A hand-pushed cart carries folded chairs on a low welded frame. This part is the frame's long side; on the left of the cart the chairs' feet stand on it.

Measured from the frame's front end:
- The front cross member's outer face is at 0 and the rear one's at 975 mm. Both finish flush with this part.
- Cross members join it at 0 to 70 mm and from 899 mm to the rear end. They will be cut to suit its section.
- Feet up to 22 mm across stand on it between the members and must not slide off sideways.
- On the right side of the cart a sliding part passes over the foot surface, which may lie at most 3 mm above the underside.
- Height: 40 mm at most.

Load: 245 N spread along it, with under 4 mm of sag; no yield at 367 N. Damp store rooms. 4,000 a year, two per cart, left and right.

The feet need a flat ledge and something upright beside it, which is what an angle is. Stock S235 angle, 30 x 30 x 3 mm, gives a ledge 27 mm wide inside the upright, so a 22 mm foot still fits beside the root radius. The 3 mm leg is also the most the sliding part allows.

Taken as simply supported over the full 975 mm, and counting that an angle moves sideways as it sags, about 9,500 mm⁴ resists the load: 5 × 245 × 975³ / (384 × 210,000 × 9,500) = 1.5 mm. The stress is near 60 MPa, or 90 at 367 N, against a yield of 235.

The piece is sawn square to 975 mm and has no holes or notches. Turned end for end it fits the other side, so both sides share one part. It is powder-coated after welding.

CAD program (CadQuery, mm):

```python
"""Side rail, as it lies on the cart's left: y = 0 is at mid-length, and the front end is at y = -487.5."""

import cadquery as cq

LENGTH = 975
RAIL = 30  # both legs of the stock angle; its root and toe radii are not drawn
T = 3  # thickness of both legs

result = (
    cq.Workplane("XZ")
    .polyline([(0, 0), (RAIL, 0), (RAIL, T), (T, T), (T, RAIL), (0, RAIL)])
    .close()
    .extrude(LENGTH / 2, both=True)
)
```
